Two parallel rods carry the tool of a guided air cylinder and keep it from turning. Lengths run back from the rod's front end, which sits in a 20 mm seat, 2.5 mm deep, in the tool's yoke. An M8 screw enters there by 17 mm and is tightened to 25 N m; only the rod's rear end can then be held.

With the cylinder retracted, the rod passes bronze bushes with a 20.03 mm bore at 23 to 53 mm and 186 to 216 mm, and a wiper that ends at 220 mm. It then moves forward 250.5 mm and must not leave that wiper. There is room behind for a rod of 520 mm.

The pair carries 12 kg, acting 23.5 mm ahead of the front ends. At full stroke the load may sag 1 mm, play included. Speed 0.8 m/s, dusty air, no oiling; 2,000 a year.

Sag decides the thickness. At full stroke the load hangs 312 mm ahead of the front bush's middle, with 163 mm between the bushes. Two 20 mm rods bend 0.58 mm under 118 N; own weight and play bring the sag to about 0.8 mm. At 16 mm the load alone would give 1.4 mm.

The wiper's end plus the travel makes 470.5 mm. The rod is 472 mm long with a 1 mm chamfer, so its full thickness still reaches 0.5 mm past the wiper.

It is ground to 19.97 mm, which leaves 0.06 mm of play in the bushes. Stainless 420 resists rust and can be hardened: the surface is induction hardened against dust, but only behind the thread, which stays tough. Turning comes first, then hardening and centreless grinding.

The front end is tapped M8, 20 mm deep. The rear has an 8 mm hexagon socket, so a key can hold the rod against its screw.

The part in CadQuery (millimetres):

```python
"""Guide rod. Guide rod along +z from its tapped end."""

import math
import cadquery as cq

LEAD_IN = 0.5  # chamfer of the rod's front edge, which enters the yoke's seat
EDGE_BREAK = 0.3  # chamfer of small edges and mouths
DRILL_POINT = 140
M8 = (8, 1.25, 6.8)
RUN_OUT = 2  # pitches of drilled hole under a thread
GUIDE_D = 20
GUIDE_L = 472
GUIDE_CHAMFER = 1
GUIDE_FIT = 0.03  # off the rod, which is ground to where h8 and f7 overlap
GUIDE_THREAD = 20
GUIDE_KEY, GUIDE_KEY_DEPTH, GUIDE_PILOT_DEPTH = 8, 8, 10  # a key in the rear end holds the rod against its screw


def drill_depth(thread, depth):
    return depth + RUN_OUT * thread[1]


def point_length(d):
    return d / 2 / math.tan(math.radians(DRILL_POINT / 2))


rod_r = (GUIDE_D - GUIDE_FIT) / 2
thread_r, drill_r = M8[0] / 2, M8[2] / 2
drilled = drill_depth(M8, GUIDE_THREAD)
pilot_r = GUIDE_KEY / 2
pilot_end = GUIDE_L - GUIDE_PILOT_DEPTH

# half section of the rod with its tapped hole and the key's pilot hole
rod = (
    cq.Workplane("XZ")
    .polyline(
        [
            (0, drilled + point_length(M8[2])),
            (drill_r, drilled),
            (drill_r, GUIDE_THREAD),
            (thread_r, GUIDE_THREAD),
            (thread_r, EDGE_BREAK),
            (thread_r + EDGE_BREAK, 0),
            (rod_r - LEAD_IN, 0),
            (rod_r, LEAD_IN),
            (rod_r, GUIDE_L - GUIDE_CHAMFER),
            (rod_r - GUIDE_CHAMFER, GUIDE_L),
            (pilot_r + GUIDE_CHAMFER, GUIDE_L),
            (pilot_r, GUIDE_L - GUIDE_CHAMFER),
            (pilot_r, pilot_end),
            (0, pilot_end - point_length(GUIDE_KEY)),
        ]
    )
    .close()
    .revolve(360, (0, 0), (0, 1))
)

key = (
    cq.Workplane("XY", origin=(0, 0, GUIDE_L))
    .polygon(6, GUIDE_KEY / math.cos(math.pi / 6))
    .extrude(-GUIDE_KEY_DEPTH)
)

result = rod.cut(key)
```
